Five AWG18 wires at 115 V run from a refrigerator's machine bay to the controls above its door, through a side wall that is filled with foam before they are drawn in; 2,000 of these passages are needed a year. From the bay's steel roof and the door frame's front plane, the way starts in a slot in the roof, 24.2 x 20.2 mm and centred 102 mm back, and leaves forward through a 20.2 mm hole in the frame, 1,482 mm up, both in one upright plane. The outer skin lies 24 mm to one side of that plane and the chamber's liner 25 mm to the other, and the piece is lowered into the slot and then pushed 3 mm forward into the hole.

Wires laid bare in the wall would be locked in by the foam, so they need a closed way that can be threaded afterwards. A rigid PVC tube, 20 mm outside with a 1.5 mm wall, leaves a 17 mm bore for the five wires. It also insulates them from the steel skins and leaves at least 14 mm of foam on either side.

One warm bend turns it from upright to forward. Its radius is 50 mm, or 2.5 diameters, so the wires pull round without a sharp corner. After the bend 52 mm stay straight, so that the end enters the frame's hole squarely when the tube is pushed its last 3 mm forward. That push leaves the roof's slot open by up to 4.1 mm behind the tube, and foam would run out there into the bay. A 40 mm square of aluminium tape therefore closes the gap. It is stuck to the roof on the side that is foamed, after the push and before the liner goes in and hides the place. A round-ended notch, 20 mm wide and 20 mm deep, lets it fit round the tube from behind, and it grips at least 9 mm of roof beside and behind the gap. The rising foam presses it down.

Both ends stand proud, 4 mm below the bay's roof and 2 mm in front of the frame. The wires therefore rub on plastic and not on the cut edge of a steel sheet.

CAD program (CadQuery, mm):

```python
"""Conduit. The origin is on the floor, under the middle of the cabinet's front.
x = 0 is the door frame's front plane, with +x forward; z = DECK is the underside of the bay's roof.
Tape closes the roof's slot behind the tube before the wall is foamed."""

import cadquery as cq

DECK = 380
CONDUIT, CONDUIT_WALL, CONDUIT_BEND, CONDUIT_X, CONDUIT_Y, CONDUIT_TOP = 20, 1.5, 50, -100, 356, 1862

path = (
    cq.Workplane("XZ", origin=(0, CONDUIT_Y, 0))
    .moveTo(CONDUIT_X, DECK - 4)
    .lineTo(CONDUIT_X, CONDUIT_TOP - CONDUIT_BEND)
    .tangentArcPoint((CONDUIT_X + CONDUIT_BEND, CONDUIT_TOP), relative=False)
    .lineTo(2, CONDUIT_TOP)
)

result = (
    cq.Workplane("XY", origin=(CONDUIT_X, CONDUIT_Y, DECK - 4))
    .circle(CONDUIT / 2)
    .circle(CONDUIT / 2 - CONDUIT_WALL)
    .sweep(path)
)
```
